Leads run from a fixed box to a drawer that pulls out 510. Two hinged links carry them; this is the link on the box.

Datum: the post's axis, z 0 at the box floor; x toward the elbow with the drawer shut, y to the rear.
- Post: 7 in diameter. A spacer's top is at z 10 and a retaining washer at z 33.
- Elbow axis at x 290, y -12.5. A shoulder screw seats its 5 mm shoulder on this link at z 32, and its M3 thread passes through to a nut. The other link's eye lies above.
- The link swings 65 degrees forward from shut. A fixed wall stands at y 12.5.
- It guides three leads, 5, 4 and 2.4 thick and under 1 N in weight, which need ties. They must turn round the elbow on a radius of at least 18.
- The elbow may droop 8 at most.
- Quantity: 3,000 a year.

A long, light link that must not droop calls for a deep section, so this is a channel 22 high in 1.2 mm DC01, laser-cut, bent and powder-coated.

The post passes through both flanges, in holes cut at 7.4. With up to 0.28 of play over 22 of height, the elbow drops 0.28 / 22 x 290 = 3.7 from play. A single flange on the post would tilt far more.

The holes are cut that wide for their coat. Powder 0.06 to 0.08 thick takes 0.12 to 0.16 off each and leaves 0.24 to 0.28. Holes of 7.2 would keep only 0.04 to 0.08, too little for two holes that must line up across two bends. Once the post has worn the coat out of the holes, the elbow drops 0.4 / 22 x 290 = 5.3, still within the 8 allowed.

The coat also narrows the elbow hole, so that is cut at 3.4. A 3.2 hole would shrink to 3.04 at worst, which leaves an M3 thread almost nothing for cutting tolerance.

The web stands behind the post axis, with its inner face at y 9.8. A 5 mm lead against it runs 19.8 from the elbow axis, which gives the turning radius. Three pairs of 3.5 holes take cable ties.

The web begins 25 from the post. Carried to the link's end, its corner would swing out to 13 and hit the wall at 12.5.

Only the upper flange has a lug, reaching forward to the elbow screw, so the leads pass beneath it.

The part in FreeCAD (millimetres):

```python
"""Box arm. z = 0 is its underside, which lies on the spacer, 10 above the box floor."""

import FreeCAD as App
import Part
from FreeCAD import Vector

SIDES = (1, -1)  # above and below the web's mid-height
BEND_R = 1
CORNER_R = 3
RAIL_T = 1.5
PAN_T = 1.2
PAN_Z = 4.8
FLOOR_Z = PAN_Z + PAN_T
BOX_T = 1.5
BOX_Z = RAIL_T
BOX_FLOOR_Z = BOX_Z + BOX_T
ARM_L, ARM_H, ARM_T, ARM_WEB_Y, ARM_END = 290, 22, 1.2, 11, 7
POST_D = 7
ARM_PLAY = 0.4  # as cut; the powder coat takes up to 0.16 of it
ARM_ROOT, ARM_TIP = Vector(-100, 427.5, BOX_FLOOR_Z), Vector(-100, 402.5, FLOOR_Z)
ARM_CRANK = (ARM_ROOT.y - ARM_TIP.y) / 2

far_hole = 3 + ARM_PLAY

e, web_x, lug = BEND_R + ARM_T, (25, ARM_L), -ARM_CRANK - ARM_END
flange_y = ARM_WEB_Y - e


def web_block(inset, radius):
    """Block over the web's length, inset from its outside, with the two bends rounded."""
    y0, y1 = flange_y - e, ARM_WEB_Y - inset
    block = Part.makeBox(web_x[1] - web_x[0], y1 - y0, ARM_H - 2 * inset, Vector(web_x[0], y0, inset))
    bends = [edge for edge in block.Edges if edge.Length > ARM_H and edge.CenterOfMass.y > y1 - 0.001]
    return block.makeFillet(radius, bends)


# web with its two bends, running a little way into the flanges
arm = web_block(0, e).cut(web_block(ARM_T, BEND_R))

# bottom and top flanges
for z, far_end in (
    (0, [(ARM_L + ARM_END, 0)]),
    (ARM_H - ARM_T, [(ARM_L - 20, -ARM_END), (ARM_L - ARM_END, lug), (ARM_L + ARM_END, lug)]),
):
    outline = [(-ARM_END, flange_y), (-ARM_END, -ARM_END), *far_end, (ARM_L + ARM_END, flange_y)]
    points = [Vector(x, y, z) for x, y in outline]
    flange = Part.Face(Part.makePolygon(points + points[:1])).extrude(Vector(0, 0, ARM_T))
    corners = [edge for edge in flange.Edges if abs(edge.tangentAt(edge.FirstParameter).z) > 0.5]
    arm = arm.fuse(flange.makeFillet(CORNER_R, corners))
arm = arm.removeSplitter()

tie_holes = [
    Part.makeCylinder(3.5 / 2, 2 * ARM_T, Vector(x, ARM_WEB_Y, ARM_H / 2 + s * 4.5), Vector(0, -1, 0))
    for x in (50, 140, 230)
    for s in SIDES
]  # for cable ties
post_hole = Part.makeCylinder((POST_D + ARM_PLAY) / 2, ARM_H)
lug_hole = Part.makeCylinder(far_hole / 2, 2 * ARM_T, Vector(ARM_L, -ARM_CRANK, ARM_H), Vector(0, 0, -1))

result = arm.cut([*tie_holes, post_hole, lug_hole])
Part.show(result)
```
